- Closes the gear room of a robot joint toward the motor, and carries the motor shaft's front bearing.
- Datum: the ring gear's rear face. The gear lies in a housing bore of 135.01 mm.
- The motor casing's front face is at 5 mm; its bore is 100.05 mm and must be centred from here.
- Shaft: 30 mm, 2,400 rpm. It needs a 30 × 42 × 7 ball bearing with its front face at 6.3 mm, a 0.8 mm space ahead of that for a 75 N wave washer, and a 30 × 37 × 4 lip seal.
- Motor windings start at 7.8 mm, between 77.6 and 95 mm across; the rotor starts at 13.8 mm.
- Sixteen M6 screws on a 120 mm circle, first at 11.25°, and a 5 mm guide pin at 0° pass through.
- Gear reaction: 568 N m peak.
- Grease on the gear side, dry motor behind.
- Yearly need: 1,000, two per arm.

Three centres must agree here: gear bore, shaft bearing and motor casing. Turning them from one piece of 6061 bar ties them together.

The rim is 135 mm across and 5 mm thick. A pilot of 100.04 mm, 2 mm high, centres the casing with 0.005 mm a side and stays 0.8 mm short of the windings. A hub 48 mm across holds the bearing and ends 1 mm before the rotor.

The hub's bore steps inward: bearing and wave washer first, then the seal, then a 1.5 mm lip that stops the seal. The lip's hole clears the shaft by 1 mm. The washer presses the bearing's outer ring, which can slide as the shaft warms.

The gear's peak reaction is 568 / (16 × 0.06) = 592 N at each screw. A face groove for a 108 × 1.5 mm O-ring lies inside the screw circle, so the grease cannot reach the screw holes.

The part in CadQuery (millimetres):

```python
"""Shoulder bearing plate. Z = 0 is the joint's output face: the brief's datum, the ring gear's rear face, lies at Z = 91.5, and the motor beyond it toward +Z."""

import cadquery as cq

CENTRING = 0.005  # a side: the seats that centre the gear's mesh, its bearings and the encoder rings; housing and casing are warmed to take theirs
BOND = 0.025  # a side: glue line of stators, rotors, cable tubes and link rings
STACK_PIN_PLAY = 0.2  # across: that pin only clocks the rings, which the bore centres
LEAD = 0.5  # lead-in chamfer
EDGE = 0.3  # broken edge
CLEARANCE = {2: 2.4, 2.5: 2.9, 3: 3.4, 4: 4.5, 5: 5.5, 6: 6.6, 8: 9, 10: 11}
GEAR_SCREWS = 16
WASHER_TRAVEL = 0.3  # left in the wave washer, for the growth of shaft and casing

gear_r = 67.5  # one bore centres bearing, ring gear and bearing plate
plate_z = 91.5
gear_screw = 6
gear_screw_r = 60
stack_pin_d = 5  # stands in the ledge, and guides each ring onto the screws' holes

# O-rings on the faces round the gear's grease
cord, groove_w, groove_depth = 1.5, 1.984, 1.15
stack_o_ring = 108  # its bore

# motor cartridge
casing_z = plate_z + 5
ledge_z = casing_z + 4
step_h = 2  # the plate's pilot in the casing
stator_r = 50
front_bore_r, front_outer_r, front_wide = 15, 21, 7  # 6806: floats on the wave washer
seal_r, seal_w = 18.5, 4
hub_r = 24
lip_t = 1.5
washer_t = 0.5
washer_z = plate_z + lip_t + seal_w
front_z = washer_z + washer_t + WASHER_TRAVEL

top, step, pilot = front_z + front_wide - 0.5, casing_z + step_h, stator_r + BOND - CENTRING
lip_r, seal_z, seat = front_bore_r + 1, plate_z + lip_t, front_outer_r + CENTRING

plate = (
    cq.Workplane("XZ")
    .polyline([
        (lip_r, plate_z),
        (gear_r - LEAD, plate_z),
        (gear_r, plate_z + LEAD),
        (gear_r, casing_z - LEAD),
        (gear_r - LEAD, casing_z),
        (pilot, casing_z),
        (pilot, step - EDGE),
        (pilot - EDGE, step),
        (hub_r, step),
        (hub_r, top - LEAD),
        (hub_r - LEAD, top),
        (seat + EDGE, top),
        (seat, top - EDGE),
        (seat, washer_z),
        (seal_r + EDGE, washer_z),
        (seal_r, washer_z - EDGE),
        (seal_r, seal_z),
        (lip_r, seal_z),
    ])
    .close()
    .revolve(360, (0, 0), (0, 1))
)

# An O-ring's groove in the face at plate_z
groove_r = (stack_o_ring + cord) / 2
groove = (
    cq.Workplane("XY", origin=(0, 0, plate_z))
    .circle(groove_r + groove_w / 2)
    .circle(groove_r - groove_w / 2)
    .extrude(groove_depth)
)
plate = plate.cut(groove)

# The gear screws' holes, and the stack pin's
plate = (
    plate.copyWorkplane(cq.Workplane("XY", origin=(0, 0, ledge_z)))
    .polarArray(gear_screw_r, 180 / GEAR_SCREWS, 360, GEAR_SCREWS)
    .hole(CLEARANCE[gear_screw])
    .moveTo(gear_screw_r, 0)
    .hole(stack_pin_d + STACK_PIN_PLAY)
)

result = plate
```
